- Front door and operating panel of a control cabinet on a driverless truck. 200 a year.
- Datum: cabinet centre x = 0, cabinet underside z = 0, depth measured forward from the cabinet's front rim.
- The front to cover is 800 wide and 360 high.
- Two hinges on the left: axis at x = -406, 1 forward of the rim, centred at z = 37 and 324. Each leaf has two 4.5 holes, 30 apart, 16 forward of the rim, for M4 screws into a tapped pad that is welded inside the door's flange. The door swings 168°.
- It carries a touch screen, 194 x 134, for a cut-out of 176 x 116, and 38 deep.
- Also one emergency stop with a 66 mm disc and five controls on plates 30 x 40. All fit 22.3 mm holes and reach 44 behind the panel.
- Cabinet parts stand close behind the rim.

The switches set the depth. With 44 mm behind a 2 mm panel they reach 46, so I fold the door into a pan 50 deep and they stay inside it. It stops 2 mm short of the rim.

DC01 sheet, 2 mm thick, bends cleanly and takes paint well. The face and the two side flanges are one blank with two bends of R14. The flanges stiffen the upright edges, and the left one has the four hinge holes. Top and bottom stay open in this piece, to be closed by separate caps.

All controls share one line, 132 above the lower edge. The screen is in the middle, with three holes on each side. The stop is outermost on the left, 66 from its neighbour, so its disc stays 18 clear of the next plate. The others are 51 or 52 apart.

CAD program (CadQuery, mm):

```python
"""Door.

z is measured from the ground, with the cabinet's underside at 1350. y runs backward from the door's face, with the cabinet's front rim at 52.
"""

import cadquery as cq

CLEAR = {3: 3.4, 4: 4.5, 5: 5.5, 6: 6.6, 8: 9, 10: 11, 12: 13.5, 16: 17.5}  # clearance holes
HALF = 400
CABINET_Z0 = 1350
CABINET_Z1 = 1710
SHEET = 2
DOOR_DEEP = 50
DOOR_R = 14
CONTROL_Z = 1482
SCREEN_HOLE = (176, 116)
DOOR_STOP_X, DOOR_BUTTONS = -252, {"Mode switch": (-186,), "Selector": (190,), "Green button": (-135,), "Yellow button": (138,), "White button": (242,)}
HINGE_Z = (1387, 1674)
HINGE_Y = 51
HINGE_SCREW = 15
HINGE_HOLES = (-15, 15)
PANEL_HOLE = 22.3


def block(inset):
    """The door's outline, moved in from its face and sides, with the front corners rounded."""
    return (
        cq.Workplane("XY", origin=(0, inset, CABINET_Z0))
        .box(2 * (HALF - inset), DOOR_DEEP - inset, CABINET_Z1 - CABINET_Z0, centered=(True, False, False))
        .edges("|Z and <Y")
        .fillet(DOOR_R - inset)
    )


control_panel = cq.Workplane("XZ", origin=(0, 0, CONTROL_Z))

screen_hole = control_panel.rect(*SCREEN_HOLE).extrude(-SHEET).edges("|Y").fillet(2)

panel_holes = (
    control_panel
    .pushPoints([(x, 0) for xs in ((DOOR_STOP_X,), *DOOR_BUTTONS.values()) for x in xs])
    .circle(PANEL_HOLE / 2)
    .extrude(-SHEET)
)

hinge_holes = (
    cq.Workplane("YZ", origin=(-HALF, 0, 0))
    .pushPoints([(HINGE_Y - HINGE_SCREW, z + d) for z in HINGE_Z for d in HINGE_HOLES])
    .circle(CLEAR[4] / 2)
    .extrude(SHEET)
)

door = block(0).cut(block(SHEET)).cut(screen_hole).cut(panel_holes).cut(hinge_holes)

result = door
```
